- Clamps a flat-gasket pipe union on either side of a coolant pump, and lets the pump be lifted out sideways: 2,000 a year.
- Datum: the rear face of the union collar, on which the nut pulls; plus is toward the pump, mm.
- Collar: 44.4 across, 3 thick, on a barrel 41 across. The nut comes on from behind, along the barrel.
- Pump neck: male G1 1/2 (47.8 across, pitch 2.309), from +4.6 on, threaded for 18.
- The nut can slide back by 19 at most, and must then be clear of the neck.
- 6 bar inside the gasket's 44.4 diameter; the nut itself stays dry.
- The next pump's axis is 92 away, the floor 53 below. On the side away from the next pump, the heat exchanger, its cradle or the expansion vessel stands 52 to 54 from the axis. Under the two nuts on the check valves a floor rib rises to 39.5 below the axis.
- Tightened with an open spanner.

Coolant never touches the nut, so 304 does instead of the dearer 316. It is turned from bar, its flats are milled, and it is passivated.

A lip 3 mm thick with a 41.4 mm bore slides along the barrel and catches the collar. At 6 bar the union pushes apart with 930 N, which the ring of contact carries at 4.6 MPa.

The nut reaches to +19. That gives 14.4 mm on the neck, just over six turns, and it also sets the withdrawal: after sliding back 15 of the 19 mm the nut clears the neck by 0.6 mm and the pump can be lifted out. A nut 5 mm longer would catch. Behind the thread a relief, 48.2 mm across and 4 mm long, lets the threading tool run out.

Only the rear 13 mm is a hexagon, 55 mm across flats, which is enough for a spanner. The rest is a 54 mm round, with 3.1 mm of wall outside the thread. The corners reach 31.5 mm from the axis, 8 mm clear of the floor rib and 20 mm clear of exchanger, cradle and vessel. The spanner has less room: a common 55 mm one is about 115 mm across the head, so it needs 57 mm beside the axis and finds 52 to 54. These nuts need a slim one, at most 100 mm across the head.

The model, in CadQuery:

```python
"""Union nut. z = 0 is the rear face of its lip, 3 mm behind the datum; +z is toward the pump."""

import math

import cadquery as cq

CHECK_D = 41
UNION_THREAD = (47.8, 2.309)
UNION_HEX = 55
UNION_HEX_L = 13
UNION_L = 22
UNION_LIP = 3

UNION_RELIEF = (UNION_THREAD[0] + 0.4, UNION_LIP, UNION_LIP + 4)
NUT_SECTION = [
    (UNION_HEX / 2 - 0.5, 0),
    (UNION_HEX / 2 + 4, 2.5),
    (UNION_HEX / 2 + 4, UNION_HEX_L - 2.5),
    (UNION_HEX / 2 - 0.5, UNION_HEX_L),
    (UNION_HEX / 2 - 0.5, UNION_L),
    (UNION_THREAD[0] / 2, UNION_L),
    (UNION_THREAD[0] / 2, UNION_RELIEF[2]),
    (UNION_RELIEF[0] / 2, UNION_RELIEF[2]),
    (UNION_RELIEF[0] / 2, UNION_RELIEF[1]),
    (CHECK_D / 2 + 0.2, UNION_LIP),
    (CHECK_D / 2 + 0.2, 0),
]

hexagon = (
    cq.Workplane("XY")
    .polygon(6, UNION_HEX / math.cos(math.radians(30)))
    .extrude(UNION_L)
    .rotate((0, 0, 0), (0, 0, 1), 30)
)

nut = (
    cq.Workplane("XZ")
    .polyline(NUT_SECTION)
    .close()
    .revolve(360, (0, 0, 0), (0, 1, 0))
    .intersect(hexagon)
)

result = nut
```
